Cover for the right leg of a bearing heater's magnet core. Datum: the leg's axis on the base; x outwards, y rearwards, z up.

- Leg 70 × 70 mm, top at z = 351. Its pole must stand clear.
- Core limb and coil terminals pass out below z = 97. Above, coil and hinge parts reach 48 mm inwards, 63 outwards, 50 to front and rear (52 at x = 0), up to z = 331. Topmost are two steel hinge plates, at x = −30 to 63, y = −41 to −35 and 35 to 41.
- Saddle sheet: butts at x = −55, y = −55 to 53, z = 100 to 119.
- Base: M4 threads at y = ±35, z = 17, in a face at x = 65.5.
- Insulating back panel: front face at y = 53, from z = 99; M4 screws at x = −44.5 and 56.5, z = 135 and 258.
- A hinge tongue, 20 mm thick and 50 high, leaves outwards at y = 0, z = 302, untouched. Its bolts (x = 49.5, z = 286 and 318, 20 mm washers) are turned from behind.
- No closed metal turn round the leg.
- Someone leans on top: 400 N.
- 400 a year.

Any metal closed round the leg would be a heated turn, so the cover is a channel open at the back, where the insulating panel goes. Its lid has a window 74 mm wide, 2 mm clear of the pole in front and at the sides, and open to the rear edge in its whole width.

It is 1.5 mm 304 sheet, lasered and folded, as 400 a year would not repay press tools. It is 122 mm wide and 334 high, so the pole stands 17 mm proud.

Two 18 mm lips at the back hold clinch nuts for the panel. The outer lip stops at z = 273, below the hinge bolts' washers, so a spanner gets in from behind.

Only the outer wall runs down to the base and its screws. The others end at z = 100, above limb and terminals. A slot of 24 × 56 mm leaves the tongue 2 mm at each side and 3 mm above and below.

The lid has no metal behind the pole, because a rim with a 3 mm slit does not bear 400 N there. The slit would leave two arms, 35.5 mm long and 16 wide; with 200 N spread along each, the stress is 200 × 17.75 / (16 × 1.5² / 6) = 592 N/mm², and 304 yields at about 210. They would bend onto the steel hinge plate 1.5 mm below, which can bridge the slit and close the turn. With the window open, the lid's inner side ends 7 mm short of that plate, so a lid pressed down on it closes no turn.

The panel's designer is asked to fill the gap with a glass-epoxy shelf, 73 × 19 mm and 3 thick, from y = 37 to 56 and flush with the lid. It is glued onto the panel's top edge, which is cut down to z = 331 beneath it. In front it rests on the hinge plate, which lies under only 4 mm of it, and it is set down there before the panel's screws are tightened. The shelf then spans 12 mm from plate to panel, over 66.5 mm of its length, and 400 N midway gives 400 × 12 / 4 / (66.5 × 3² / 6) = 12 N/mm², where glass-epoxy bears about 300. The top is then to be tested with 400 N.

The part in CadQuery (millimetres):

```python
"""Right post cover."""

import cadquery as cq

SIDES = (-1, 1)
CLEAR = {3: 3.4, 4: 4.5, 5: 5.5, 6: 6.6, 8: 9, 10: 11}
CLINCH_HOLE = 5.4
WIDTH = 420
BEND_R = 1.5
CORNER_GAP = 0.2
CORNER_SLIT = 0.5  # between two bends that meet, filled by the corner's weld
SHEET = 1.5
POST_W, POST_H, POST_FRONT, POST_BACK = 122, 334, -55, 53
WINDOW_W = WIDTH - 2 * POST_W
APRON_H, LIP_W, LIP_SCREW, LIP_TOP, RELIEF = 100, 18, 10.5, 273, 2
BACK_T, POLE_GAP = 3, 2
POST_SCREWS = (-35, 35)
SIDE_SCREW_H = 17
BACK_SCREWS = [(s * x, h) for s in SIDES for x in (WINDOW_W / 2 + LIP_SCREW, WIDTH / 2 - LIP_SCREW) for h in (135, 258)]
POLE = 70
POLE_X = 143
HINGE_H = 302
TONGUE_SLOT = (24, 56)


def between(x, y, z):
    """A block between two values on each axis."""
    return cq.Workplane(origin=(x[0], y[0], z[0])).box(x[1] - x[0], y[1] - y[0], z[1] - z[0], centered=False)


def post_cover():
    """A lipped channel with a lid, open behind so that it is no turn round its leg. Origin: on the base, in the leg's axis."""
    outer, inner, bend = WIDTH / 2 - POLE_X, WINDOW_W / 2 - POLE_X, BEND_R + SHEET
    middle = (inner + outer) / 2
    wall, wall_top = (outer - SHEET, outer), POST_H - SHEET - CORNER_GAP
    height = (APRON_H, wall_top)

    core = between((inner + SHEET, outer - SHEET), (POST_FRONT + SHEET, POST_BACK - SHEET), height).edges("|Z").fillet(BEND_R)
    cover = (
        between((inner, outer), (POST_FRONT, POST_BACK), height)
        .edges("|Z")
        .fillet(bend)
        .cut(core)
        .cut(between((inner + LIP_W, outer - LIP_W), (0, POST_BACK), height))
    )

    # the lid is folded over the walls in its whole width
    lid_bottom = POST_H - bend - CORNER_SLIT
    lid = (
        cq.Workplane("YZ", origin=(middle, 0, 0))
        .moveTo(POST_FRONT, lid_bottom)
        .lineTo(POST_FRONT, POST_H - bend)
        .tangentArcPoint((bend, bend))
        .lineTo(POST_BACK, POST_H)
        .lineTo(POST_BACK, POST_H - SHEET)
        .lineTo(POST_FRONT + bend, POST_H - SHEET)
        .tangentArcPoint((-BEND_R, -BEND_R))
        .lineTo(POST_FRONT + SHEET, lid_bottom)
        .close()
        .extrude(POST_W / 2, both=True)
    )
    slits = (
        cq.Workplane(origin=(middle, POST_FRONT, POST_H - bend))
        .pushPoints([(s * (POST_W - bend) / 2, 0) for s in SIDES])
        .rect(bend, 2 * bend)
        .extrude(-CORNER_SLIT)
    )
    cover = (
        cover.cut(between((inner, outer), (POST_FRONT, POST_FRONT + bend + CORNER_SLIT), (lid_bottom, POST_H)))
        .union(lid)
        .cut(slits)
    )

    # the outer lip stops under the hinge bolts
    cover = cover.cut(between((0, outer), (POST_BACK - bend, POST_BACK), (LIP_TOP, wall_top)))
    cover = cover.union(between(wall, (0, POST_BACK), (LIP_TOP + RELIEF, wall_top)))

    # the outer wall alone runs down to the base
    cover = cover.union(between(wall, (POST_FRONT + bend, POST_BACK - bend), (0, APRON_H)))
    cover = cover.union(between(wall, (POST_FRONT, POST_BACK + BACK_T), (0, APRON_H - RELIEF)))

    # the pole's window, open to the back: arms beside a slit would bend onto the hinge plate
    window = (
        cq.Workplane(origin=(0, 0, POST_H))
        .rect(POLE + 2 * POLE_GAP, POLE + 2 * POLE_GAP)
        .extrude(-SHEET)
        .edges("|Z")
        .fillet(POLE_GAP)
    )
    opening = between((-POLE / 2 - POLE_GAP, POLE / 2 + POLE_GAP), (0, POST_BACK), (POST_H - SHEET, POST_H))
    cover = cover.cut(window).cut(opening)

    side_holes = (
        cq.Workplane("YZ", origin=(outer, 0, 0))
        .pushPoints([(y, SIDE_SCREW_H) for y in POST_SCREWS])
        .circle(CLEAR[5] / 2)
        .extrude(-SHEET)
    )
    back_holes = (
        cq.Workplane("XZ", origin=(0, POST_BACK, 0))
        .pushPoints([(x - POLE_X, h) for x, h in BACK_SCREWS if x > 0])
        .circle(CLINCH_HOLE / 2)
        .extrude(SHEET)
    )
    return cover.cut(side_holes).cut(back_holes)


tongue_slot = (
    cq.Workplane("YZ", origin=(WIDTH / 2 - POLE_X, 0, HINGE_H))
    .rect(*TONGUE_SLOT)
    .extrude(-SHEET)
    .edges("|X")
    .fillet(2)
)

result = post_cover().cut(tongue_slot)
```
